The working surface of a console drawer surrounds the keys and bears 100 N of leaning hands; 3,000 a year. Measured from the tray's centreline (left positive), back from its inner front face, and up from its floor, in mm: the tray is 392.2 wide inside. The keyboard's frame, 363.5 x 123 and 10.6 high, centres 168.3 back; its key block is 352.5 x 112. A touchpad with an 82 x 50 face on a 94 x 62 body, 10.6 up, centres at 52, 48.3 back. Eight 8 mm buttons at 16 pitch sit centrally 288.3 back, with 3 mm lamps 12 behind them; three more lamps are at −118, −132 and −146, 232.3 back. Lid bumpers land at ±186, 26.3 back, 11.6 up. Hinges fill the corners beyond ±131 from 323 back, and need screening up to a cover lip 31.1 high. Cables enter along the floor at 90 to 110 and −108 to −68, under 7 high. M3 screws come through each side wall 31.3, 146.3 and 261.3 back, 5.4 up, and through the floor at ±119, 329.3 back.

Hands lean on this sheet, so it is laid on what lies beneath. Its top is 11.6 mm above the floor. At 1 mm thick it rests on the keyboard's frame, which reaches 5 mm beyond the opening all round, and on the touchpad's body.

It is DC01 steel, turret punched, folded and powder coated. Skirts on the front and sides stiffen the edges, and the side skirts carry three tapped collars each for screws through the tray's walls. The skirts stop 1.2 mm above the floor to clear the tray's bends; a hard lean on the middle of the front edge sets the skirt down there.

At the back the middle part folds down into a foot on the tray's floor, with two cable openings 7 mm high. Outside ±132 mm the sheet folds up instead and screens the hinges as far as the cover's lip.

Button holes are 9 mm for 8 mm caps, and lamp holes 4 mm for 3 mm lamps.

CAD program (CadQuery, mm):

```python
"""Deck. x is to the left of the tray's centreline and y runs forward; the tray's inner front face is at y = 576.3, its floor at z = 2.9."""

import math

import cadquery as cq

X, Y, Z = cq.Vector(1, 0, 0), cq.Vector(0, 1, 0), cq.Vector(0, 0, 1)
SIDES = (1, -1)
THIN, THICK = 1, 1.2  # sheet gauges; every inside radius is one thickness
FIT = 0.25  # room on each side of a coated piece that lies in another
COLLAR_H = 1.1
HEIGHT = 42.5
RAIL_X = 219.5
RAIL_T = 1.5
WEB_X = RAIL_X - RAIL_T
SPACER = (7.5, 30)
SLIDE_W = 13.2
SLIDE_X = WEB_X - SPACER[0]
TRAY_X = SLIDE_X - SLIDE_W
TRAY_Y = (200.5, 577.5)
TRAY_Z = 1.7
FLOOR_Z, TRAY_IN = TRAY_Z + THICK, TRAY_X - THICK
DECK_X, DECK_Z, DECK_SCREW_Z, DECK_SCREWS = TRAY_IN - FIT, 14.5, 8.3, (315, 430, 545)
DECK_FEET, DECK_FOOT_L = [(s * 119, 247) for s in SIDES], 13
KEY_PITCH, KEYBOARD_Y, PAD_AT, PAD_SIZE = 18.5, 408, (52, 528), (82, 50)
KEY_FIELD = (19 * KEY_PITCH + 2, 6 * KEY_PITCH + 2)
BUTTON_PITCH, BUTTON_Y, LAMP_Y, BUTTON_D = 16, 288, 276, 8
BUTTON_HOLE, LAMP_HOLE = BUTTON_D + 1, 4
BUTTONS = [BUTTON_PITCH * (3.5 - i) for i in range(8)]
LOCK_LAMPS = [(-118 - 14 * i, 344) for i in range(3)]
CABLE_WAYS = ((90, 110), (-108, -68))
BLOCK_X = 132
BLOCK_Y = 255
BLOCK_LIP = 8.5


def block(x0, x1, y0, y1, z0, z1):
    return cq.Workplane("XY", origin=((x0 + x1) / 2, (y0 + y1) / 2, (z0 + z1) / 2)).box(
        abs(x1 - x0), abs(y1 - y0), abs(z1 - z0)
    )


def rod(point, axis, d, length):
    return cq.Workplane(cq.Plane(origin=point, normal=axis)).circle(d / 2).extrude(length)


def flange(a, b, up, out, height, t):
    """An edge flange with its bend. a to b is the outside corner line; the plate ends 2 * t before it."""
    a, b, outer = cq.Vector(*a), cq.Vector(*b), 2 * t
    normal = up.cross(out)
    mid_out = outer - outer * math.sqrt(0.5)
    mid_in = outer - t * math.sqrt(0.5)
    return (
        cq.Workplane(cq.Plane(origin=a, xDir=-out, normal=normal))
        .moveTo(0, height)
        .lineTo(0, outer)
        .threePointArc((mid_out, mid_out), (outer, 0))
        .lineTo(outer, t)
        .threePointArc((mid_in, mid_in), (t, outer))
        .lineTo(t, height)
        .close()
        .extrude((b - a).dot(normal))
    )


def collar(body, point, axis, t):
    """An extruded hole, tapped M3; point lies on the face that the screw enters."""
    return body.union(rod(point, axis, 3 + t, t + COLLAR_H)).cut(rod(point, axis, 3, t + COLLAR_H))


t, bend, y0, y1, half, drop = THIN, 2 * THIN, BLOCK_Y - THIN, TRAY_Y[1] - THICK - FIT, DECK_X - 3, DECK_Z - FLOOR_Z
middle = (0, (y0 + y1) / 2)

deck = (
    cq.Workplane("XY", origin=(0, 0, DECK_Z))
    .pushPoints([middle])
    .rect(2 * (DECK_X - bend), y1 - y0 - 6)
    .extrude(-t)
    .pushPoints([middle])
    .rect(2 * half, y1 - y0 - 2 * bend)
    .extrude(-t)
    .pushPoints([(s * (BLOCK_X - 2), y0 + 1.5) for s in SIDES])
    .rect(4, 3)
    .cutBlind(-t)  # bend reliefs
    .pushPoints([(0, KEYBOARD_Y)])
    .rect(*KEY_FIELD)
    .cutBlind(-t)
    .pushPoints([PAD_AT])
    .rect(*PAD_SIZE)
    .cutBlind(-t)
    .pushPoints([(x, BUTTON_Y) for x in BUTTONS])
    .circle(BUTTON_HOLE / 2)
    .cutBlind(-t)
    .pushPoints([(x, LAMP_Y) for x in BUTTONS] + LOCK_LAMPS)
    .circle(LAMP_HOLE / 2)
    .cutBlind(-t)
)

deck = (
    deck.union(flange((-half, y1, DECK_Z), (half, y1, DECK_Z), -Z, Y, drop - THICK, t))
    .union(flange((4 - BLOCK_X, y0, DECK_Z), (BLOCK_X - 4, y0, DECK_Z), -Z, -Y, drop - bend, t))
    .union(flange((4 - BLOCK_X, y0 + t, FLOOR_Z), (BLOCK_X - 4, y0 + t, FLOOR_Z), -Y, -Z, DECK_FOOT_L, t))
)
for x0, x1 in CABLE_WAYS:
    deck = deck.cut(block(x0, x1, y0 - DECK_FOOT_L, y0 + t, FLOOR_Z, FLOOR_Z + 7))
for x, y in DECK_FEET:
    deck = collar(deck, (x, y, FLOOR_Z), Z, t)
for s in SIDES:
    deck = deck.union(
        flange((s * DECK_X, y0 + 3, DECK_Z), (s * DECK_X, y1 - 3, DECK_Z), -Z, X * s, drop - THICK, t)
    ).union(
        flange((s * BLOCK_X, y0, DECK_Z - t), (s * half, y0, DECK_Z - t), Z, -Y, HEIGHT - BLOCK_LIP - DECK_Z + t, t)
    )
    for y in DECK_SCREWS:
        deck = collar(deck, (s * DECK_X, y, DECK_SCREW_Z), X * -s, t)

result = deck
```
